A processor cooler has an aluminium base with a window in it, where two flattened heat pipes lie side by side. This piece closes the middle of the window from below and takes heat from the processor's lid.
- Lid: 69 x 50 mm, centred under the piece, giving off 205 W through thermal grease.
- Above: the base and the undersides of the pipes, all soldered to it.
- Around it: a plastic frame, 76.4 x 52.8 mm inside, on the same centre.
- Clamp load: up to 1,330 N, spread over the lid.
- The face toward the lid must end flat within 0.08 mm. It may be machined after soldering.
- Dry indoor air, up to 90 °C.
- Quantity: 50,000 a year.

Heat has to spread sideways into the pipes and the base with little loss, and solder must wet the piece. Copper does both. At 1.5 mm thick, the drop straight through is only 205 x 0.0015 / (390 x 0.069 x 0.05) = 0.23 K.

The plate is 72 x 52 mm. It overhangs the lid by 1.5 mm at each end and 1 mm at each side, so a small shift leaves the lid covered, and it keeps 0.4 mm from the frame's long sides. Corners have a 2 mm radius, which suits a blanking die.

It is blanked from cold-rolled strip with 0.2 mm to spare. Soldering copper to aluminium bows the pair as they cool, so the contact face is milled afterwards, which brings the plate to its 1.5 mm. Nothing else is needed: no holes, no steps.

The model, in OpenSCAD:

```openscad
// Contact block.

$fn = 96;

block_l = 72;
block_w = 52;
block_t = 1.5;
block_r = 2;

linear_extrude(height = block_t)
    offset(r = block_r)
        square([block_l - 2 * block_r, block_w - 2 * block_r], center = true);
```
